We need the top plate of a small quadcopter. Datum: midway between the four motor axes, x toward the nose.

It lies on six posts with 6.5 mm ends at (79, ±19.5), (0, ±30) and (-80, ±15). An M3 screw with a 5.7 mm head comes down into each. A battery of up to 35 mm width and 0.15 kg sits on top near the middle, held by a 20 mm strap 1.5 mm thick. In a 5 g landing it presses with 7.4 N. An upright camera mount of 2 mm sheet may be fitted at x = 84.7, with a tab just under 16 mm wide entering from below.

Propellers of 127 mm turn about (±75, ±94), with blade tops 5.5 mm below the plate's underside at rest. The machine flies outdoors and lands in damp grass. Keep the plate light, within 205 mm length. We build 3,000 a year.

Glass-epoxy sheet, 1.5 mm thick, drilled and routed, is light, stands damp and needs no mould.

The outline follows the posts. It widens to y = ±33.7 at the middle pair, so each 6.5 mm post end sits fully on the plate. The front horns reach about 3 mm over the propeller discs, so they rely on the 5.5 mm below them.

Six slots of 20.5 x 3 mm pass the strap. The two pairs near the middle hold the battery, whose edges rest on the strap. At the nose a 2.2 x 16 mm slot gives the camera tab 0.2 mm of play, and short cross slots relieve its corners, which a round cutter can't make square.

Windows with rounded corners take out weight. The largest, 27 mm square behind the middle, has four M3 holes around it and leaves about 21 mm of plate. Even with 7.4 N midway along the 80 mm between posts, stress there is only about 19 MPa.

CAD program (FreeCAD, mm):

```python
"""Deck."""

import math

import FreeCAD as App
import Part
from FreeCAD import Vector

PLATE_T = 1.5
BOLT_HOLE = 3.2
CORNER_R = 1.2  # windows, for a 2 mm cutter
REAR_POST, MID_POST, FRONT_POST = (-80, 15), (0, 30), (79, 19.5)
KITE_WINDOW = [(44, 0), (54.5, 11.7), (60.5, 11.7), (67, 0)]
TAB_SLOT_X, TAB_SLOT_L, TAB_SLOT_W, TAB_RELIEF_L = 84.7, 16, 2.2, 4.6  # a strap, or a tab of 2 mm sheet with 0.2 of play
DECK_TAIL = -91
DECK_TAIL_CORNER = (-88.7, 23.8)
DECK_FLANK_X = -60
DECK_WING_ROOT = (-13, 26.5)
DECK_WING_Y, DECK_WING_FROM, DECK_WING_TO = 33.7, -4.8, 22
DECK_WING_END = (30, 25.5)
DECK_WAIST_X = 48
DECK_HORN = (80.7, 36.3)
DECK_NOTCH = (85.3, 24)
DECK_NOSE_CORNER = (89.5, 23.2)
DECK_NOSE = 92
DECK_CORNER_R, DECK_BLEND_R, DECK_HORN_R, DECK_NOTCH_R = 3, 10, 5, 1.5
DECK_BAY_X, DECK_BAY_SIDE, DECK_BAY_R = -50.5, 27, 3
DECK_BAY_SQUARE = 32
DECK_WINDOW_X, DECK_WINDOW_L, DECK_WINDOW_W = 19.3, 23, 13.5
DECK_CENTRE_HOLE = 4
DECK_SLOT_L, DECK_SLOT_W = 20.5, 3
DECK_SLOTS = [(-15.5, 15.2), (8, 15.2), (55.3, 20)]  # those at +y


def both_sides(*points):
    return [(x, side * y) for x, y in points for side in (1, -1)]


POSTS = both_sides(FRONT_POST, MID_POST, REAR_POST)


def polyline(*points):
    return Part.makePolygon([Vector(x, y, 0) for x, y in points])


def arc(start, middle, end):
    return Part.Arc(Vector(*start), Vector(*middle), Vector(*end)).toShape()


def tangent_arc(start, end):
    """An arc that leaves its start along +x."""
    dx, dy = end[0] - start[0], end[1] - start[1]
    radius = (dx**2 + dy**2) / (2 * dy)
    angle = math.atan2(dy, dx)  # half of the arc's sweep
    middle = (start[0] + radius * math.sin(angle), start[1] + radius * (1 - math.cos(angle)))
    return arc(start, middle, end)


def sheet(wire):
    return Part.Face(wire).extrude(Vector(0, 0, PLATE_T))


def round_corners(solid, radius, points):
    """Fillets the upright edges of a sheet that stand at these points."""
    centres = [Vector(x, y, PLATE_T / 2) for x, y in points]
    edges = [e for e in solid.Edges if any((e.CenterOfMass - c).Length < 0.01 for c in centres)]
    return solid.makeFillet(radius, edges)


def window(corners, radius=CORNER_R):
    return round_corners(sheet(polyline(*corners, corners[0])), radius, corners)


def hexagon_window(length, width):
    """A hexagon with corners of 120 degrees, drawn out along x."""
    flat = length / 2 - width / 2 * math.tan(math.radians(30))
    return window([(length / 2, 0), (flat, width / 2), (-flat, width / 2), (-length / 2, 0), (-flat, -width / 2), (flat, -width / 2)])


def kite_window(end):
    return window([(end * x, y) for x, y in KITE_WINDOW] + [(end * x, -y) for x, y in KITE_WINDOW[-2:0:-1]])


def round_slot(length, width):
    """A slot along x with round ends, by its overall length."""
    r = width / 2
    a = length / 2 - r
    return sheet(Part.Wire([
        polyline((-a, -r), (a, -r)).Edges[0],
        arc((a, -r), (a + r, 0), (a, r)),
        polyline((a, r), (-a, r)).Edges[0],
        arc((-a, r), (-a - r, 0), (-a, -r)),
    ]))


def tab_slot():
    """Left empty, for the owner's gear: it takes a camera's strap or mount. The cross slots relieve its corners."""
    length = TAB_SLOT_L - TAB_SLOT_W
    middle = Part.makeBox(TAB_SLOT_W, length, PLATE_T, Vector(-TAB_SLOT_W / 2, -length / 2, 0))
    relief = round_slot(TAB_RELIEF_L, TAB_SLOT_W)
    ends = [relief.translated(Vector(x, y, 0)) for x, y in both_sides((0, length / 2))]
    return middle.multiFuse(ends).removeSplitter()


def hole(x, y, diameter):
    return Part.makeCylinder(diameter / 2, PLATE_T + 2, Vector(x, y, -1))


hexagon, kite, slot = hexagon_window(DECK_WINDOW_L, DECK_WINDOW_W), kite_window(1), tab_slot()
flank, waist = (DECK_FLANK_X, DECK_TAIL_CORNER[1]), (DECK_WAIST_X, DECK_WING_END[1])
wing_from, wing_to = (DECK_WING_FROM, DECK_WING_Y), (DECK_WING_TO, DECK_WING_Y)

# the outline: one flank, its mirror image, and the arcs of the tail and the nose
side = [
    *polyline(DECK_TAIL_CORNER, flank).Edges,
    tangent_arc(flank, DECK_WING_ROOT),
    *polyline(DECK_WING_ROOT, wing_from, wing_to, DECK_WING_END, waist).Edges,
    tangent_arc(waist, DECK_HORN),
    *polyline(DECK_HORN, DECK_NOTCH, DECK_NOSE_CORNER).Edges,
]
other_side = [e.mirror(Vector(0, 0, 0), Vector(0, 1, 0)) for e in side]
tail_from, tail_to = both_sides(DECK_TAIL_CORNER)
nose_from, nose_to = both_sides(DECK_NOSE_CORNER)
ends = [arc(tail_from, (DECK_TAIL, 0), tail_to), arc(nose_from, (DECK_NOSE, 0), nose_to)]
plate = sheet(Part.Wire(Part.sortEdges(side + other_side + ends)[0]))
plate = round_corners(plate, DECK_CORNER_R, both_sides(DECK_TAIL_CORNER, wing_from))
plate = round_corners(plate, DECK_BLEND_R, both_sides(DECK_WING_ROOT, wing_to, DECK_WING_END))
plate = round_corners(plate, DECK_HORN_R, both_sides(DECK_HORN))
plate = round_corners(plate, DECK_NOTCH_R, both_sides(DECK_NOTCH, DECK_NOSE_CORNER))

h = DECK_BAY_SIDE / 2
cutters = [window([(DECK_BAY_X - h, -h), (DECK_BAY_X + h, -h), (DECK_BAY_X + h, h), (DECK_BAY_X - h, h)], DECK_BAY_R)]
cutters += [hexagon.translated(Vector(x, 0, 0)) for x in (DECK_WINDOW_X, -DECK_WINDOW_X)]
cutters.append(kite)
deck_slot = round_slot(DECK_SLOT_L, DECK_SLOT_W)
cutters += [deck_slot.translated(Vector(x, y, 0)) for x, y in both_sides(*DECK_SLOTS)]
cutters.append(slot.translated(Vector(TAB_SLOT_X, 0, 0)))

cutters += [hole(x, y, BOLT_HOLE) for x, y in POSTS]
s = DECK_BAY_SQUARE / 2
cutters += [hole(x, y, BOLT_HOLE) for x, y in both_sides((DECK_BAY_X - s, s), (DECK_BAY_X + s, s))]
cutters.append(hole(0, 0, DECK_CENTRE_HOLE))

result = plate.cut(cutters).removeSplitter()
Part.show(result)
```
